A rocking front axle crosses our mower's nose in a channel open at the bottom. We need a part that closes the channel from below and catches the axle.

Measure from the nose's flat underside (z 0, up positive), the centreline (x 0) and the axle's plane (y 0). The channel is 53.5 mm wide along y at z 0. The underside reaches x ±51 at y 42, but only ±44 at y −42. Four bosses for 4.2 mm tapping screws open downward at x ±34, y ±36.

The axle beam is 22 mm wide and its underside is at z 33 when level. It must be caught at z 27 near x ±46, both when the mower is lifted and when the beam tips to one side. The beam's slider, x ±13, comes down to z 0.5 and must stay free.

Worst load: one wheel carries the whole nose near its outer edge, which puts 127 N down on a single catch. The ground is 64 mm below; expect stones, wet grass and mud. Yearly need: 50,000.

The 127 N lands on one side only, 27 mm above the mounting face, so the load path from catch to screws decides the shape. I mould it in one piece in PA6-GF30, which is stiff, tough against stones and doesn't corrode.

The base is 3 mm thick and bridges the channel. On it stand two posts, 3 mm thick, at x ±46. Each is 16 mm long at the top, under the 22 mm beam, and spreads to 44 mm at its foot. Two triangular ribs behind each post run inward to x 18 and stop it folding sideways; they also stay clear of the slider.

The screws sit just beyond the ends of the posts, so the load crosses only about 18 mm of bare plate before it reaches them. I estimate a peak of 51 MPa, to be confirmed by test. All posts and ribs point up and taper, so the mould opens without slides.

The model, in FreeCAD:

```python
"""Skid plate. Here z 0 is the ground, 64 below the nose's underside, and the axle's plane is at y -170."""

import math
import FreeCAD as App
import Part
from FreeCAD import Vector

NOSE_FLOOR_Z = 64
SKID_SCREWS = [(34, -206), (34, -134)]  # at the ends of the skid plate's posts
AXLE_Y = 170
PIVOT_Z = 109
DROP = 6
DROP_STOP_X = 46
BEAM = (11, 12)


def tan(degrees):
    return math.tan(math.radians(degrees))


def both(half):
    """The left half of an outline or pattern, and its mirror image."""
    return [*half, *[(-x, *rest) for x, *rest in reversed(half)]]


def prism(corners, way):
    """An outline, drawn out by the vector way."""
    return Part.Face(Part.makePolygon([*corners, corners[0]])).extrude(way)


def along_x(corners, x0, x1):
    """An outline in y, z drawn out along x."""
    return prism([Vector(x0, y, z) for y, z in corners], Vector(x1 - x0, 0, 0))


def along_y(corners, y0, y1):
    """An outline in x, z drawn out along y."""
    return prism([Vector(x, y0, z) for x, z in corners], Vector(0, y1 - y0, 0))


def drafted(middle, width, z0, z1, draft):
    """The section of a wall that narrows by draft degrees on each side from z0 to z1."""
    low = width / 2
    high = low - (z1 - z0) * tan(draft)
    return [(middle - low, z0), (middle + low, z0), (middle + high, z1), (middle - high, z1)]


z, x, stop = NOSE_FLOOR_Z, DROP_STOP_X, PIVOT_Z - BEAM[1] - DROP

# its two posts catch the axle when it drops, and its low side at full rock
corners = both([(23, -203), (33, -212), (x + 3, -212), (x + 3, -128), (33, -128), (23, -137)])
plate = prism([Vector(cx, cy, z - 3) for cx, cy in corners], Vector(0, 0, 3))
upright = [e for e in plate.Edges if e.BoundBox.ZLength > 1]
plate = plate.makeFillet(3, [e for e in upright if abs(e.CenterOfMass.x) < x])
upright = [e for e in plate.Edges if e.BoundBox.ZLength > 1]
plate = plate.makeFillet(5, [e for e in upright if abs(e.CenterOfMass.x) > x])

walls = []
for side in (1, -1):
    post = along_y(drafted(side * x, 3, z, stop, 0.8), -AXLE_Y - 30, -AXLE_Y + 30)
    walls.append(post.common(along_x([(-AXLE_Y - 22, z), (-AXLE_Y - 8, stop), (-AXLE_Y + 8, stop), (-AXLE_Y + 22, z)], -60, 60)))
    for way in (1, -1):
        rib = along_x(drafted(way * 8 - AXLE_Y, 2.4, z, stop, 0.8), -60, 60)
        walls.append(rib.common(along_y([(side * 18, z), (side * x, z), (side * x, stop - 6)], -190, -150)))
plate = plate.multiFuse(walls).removeSplitter()

holes = [Part.makeCylinder(4.6 / 2, 5, Vector(sx, sy, z - 4)) for sx, sy in both(SKID_SCREWS)]
result = plate.cut(holes)
Part.show(result)
```
